A wafer robot's hand turns on a fixed post at the end of the forearm. The gripper's air tube and wires pass up through the post.

- Datum: the post's seat, a recess 58 mm across and 1 mm deep in the forearm's floor. The floor under it is 4 mm thick and reached from below.
- Bearings: two of 25 × 37 × 7 mm with a spacer between, together 29 mm high. The lower one starts 9 mm above the seat. Only their inner rings may touch the post.
- They sit in a toothed sleeve, flush with its lower end, which turns close over the post's foot.
- A standard locknut, M25 × 1.5 and 7 mm high, preloads the pair from above.
- The lines, 3.6 mm thick in their braid, come along the forearm's floor from the elbow's side. A plastic liner for a 15 mm bore guides them upward.
- Load: 20 N at 440 mm, with the hand's weight about 11 N m.
- 600 a year.

One turned piece carries bearings, nut and lines. Stainless 303 needs no coating that would change the bearing seats, and it is nearly three times as stiff as aluminium.

The foot is 58 mm across and 7 mm thick, with six M4 threads on a 48 mm circle for screws from below. A shoulder 28.5 mm across lifts the lower bearing 2 mm off the foot. It touches only the inner ring, and the sleeve turns clear of the foot.

The stem is 25 mm all the way up to 45 mm. Its thread begins one pitch below the upper bearing's top, so the nut always reaches the ring. With the 15 mm bore, 11 N m gives 11,000 / 1,335 = 8 MPa at the stem's root.

A slot under the foot, 12 mm wide and 5 mm high, lets the lines in from one side. The seat is sunk 1 mm, so 4 mm of that height is open above the floor, enough for the 3.6 mm braid. A 3 mm funnel then leads the lines into the bore.

CAD program (CadQuery, mm):

```python
"""Wrist post."""

import cadquery as cq

PILOT_PLAY = 0.04  # comes off each spigot
WRIST_PITCH = 1.5
WRIST_LOCKNUT_H = 7
POST_LINER_SEAT = 15
JOINT_BEARING_BORE = 25
FORE_H = 42
RING_SHOULDER = 28.5
POST_SEAT, POST_FOOT_D, POST_FOOT_T, POST_CIRCLE, SLEEVE_Z = 4, 58, 7, 48, 13
POST_MOUTH_D = 23
POST_FUNNEL = 3
POST_WAY_W = 12
POST_WAY_H = 5
WRIST_SPAN = FORE_H - SLEEVE_Z
RING_Z = SLEEVE_Z - POST_SEAT  # of the lower bearing on its post
WRIST_POST_H = RING_Z + WRIST_SPAN + WRIST_LOCKNUT_H


def joint_post(pitch, thread_d, top):
    """A hollow post for two bearings, threaded at its top; the harness enters by a slot under its foot"""
    bore = POST_LINER_SEAT
    foot = cq.Workplane("XY").circle((POST_FOOT_D - PILOT_PLAY) / 2).extrude(POST_FOOT_T)
    ring = cq.Workplane("XY").circle(RING_SHOULDER / 2).extrude(RING_Z)
    stem = cq.Workplane("XY").circle(thread_d / 2).extrude(top).faces(">Z").edges().chamfer(0.7 * pitch)
    post = foot.union(ring).union(stem)

    post = post.cut(cq.Workplane("XY").circle(bore / 2).extrude(top))
    post = post.faces(">Z").edges(cq.selectors.RadiusNthSelector(0)).chamfer(0.3)

    mouth = cq.Workplane("XY").circle(POST_MOUTH_D / 2).extrude(POST_WAY_H)
    post = post.cut(mouth)
    post = (
        post.edges("%CIRCLE")
        .filter(lambda e: abs(e.radius() - bore / 2) < 0.05 and abs(e.Center().z - POST_WAY_H) < 0.01)
        .chamfer(POST_FUNNEL)
    )

    way = (
        cq.Workplane("XY")
        .box(POST_FOOT_D, POST_WAY_W, POST_WAY_H, centered=(False, True, False))
        .translate((-POST_FOOT_D, 0, 0))
    )
    screws = cq.Workplane("XY").polarArray(POST_CIRCLE / 2, 30, 360, 6).circle(4 / 2).extrude(POST_FOOT_T)
    return post.cut(way).cut(screws)


result = joint_post(WRIST_PITCH, JOINT_BEARING_BORE, WRIST_POST_H)
```
